- One of four feet that hold a robot arm's base plate 20 mm above the plate below it. A toothed belt runs in the gap.
- Datum: the foot's bolt axis, with z = 0 on the lower plate.
- Lower plate: 11 mm hole on the axis. An M10 bolt comes up through it.
- Base plate: underside at z = 20, with an M10 thread on the axis. It also has a 4.5 mm hole at x = 14, y = -14, from which a 16 mm long M4 screw reaches 4 mm below that underside. This keeps the foot on the plate when the arm is lifted off.
- Load: an emergency stop of 384 N m, whichever way the arm points, on four feet in a rectangle of 155 x 170 mm, gives up to 1.68 kN up or down on each, besides the clamping of its class 12.9 bolt.
- Dry, under a cover.
- 12 a year.

The foot is a plain distance piece in compression, so I mill it from 40 mm square bar in 6061-T6 and finish it to 20 mm height. All four must be equally high, or the base plate is bent when it is bolted down.

The section left round the holes is about 1,490 mm², and 1.68 kN on it is only 1.1 MPa. The bolt's clamping, some 50 kN when fully tightened, adds 34 MPa, and 6061-T6 yields at 240 MPa or more. Strength therefore doesn't set the width. The 40 mm square gives the plate a broad seat and leaves a corner for the small screw.

The bolt passes through an 11 mm hole and finds its thread in the plate above. The M4 thread at (14, -14) is blind and 8 mm deep, so the 4 mm of screw can't bottom. It has 4 mm of metal to both outer faces.

CAD program (build123d, mm):

```python
"""Spacer block."""

from build123d import *

PITCH = {2.5: 0.45, 3: 0.5, 4: 0.7, 5: 0.8, 6: 1, 8: 1.25, 10: 1.5}
CLEAR = {2.5: 2.9, 3: 3.4, 4: 4.5, 5: 5.5, 6: 6.6, 8: 9, 10: 11}
SPACER = 40
SPACER_H = 20
SPACER_SCREW = (14, -14)
LOW, HIGH = (Align.CENTER, Align.CENTER, Align.MIN), (Align.CENTER, Align.CENTER, Align.MAX)


def holes(places, d, depth):
    with Locations(*places):
        Cylinder(d / 2, depth, align=HIGH, mode=Mode.SUBTRACT)


def blind_threads(places, m, depth):
    holes(places, m, depth)
    holes(places, m - PITCH[m], depth + 3 * PITCH[m])


with BuildPart() as block:
    Box(SPACER, SPACER, SPACER_H, align=LOW)
    holes([Pos(0, 0, SPACER_H)], CLEAR[10], SPACER_H)
    blind_threads([Pos(*SPACER_SCREW, SPACER_H)], 4, 8)

result = block.part
```
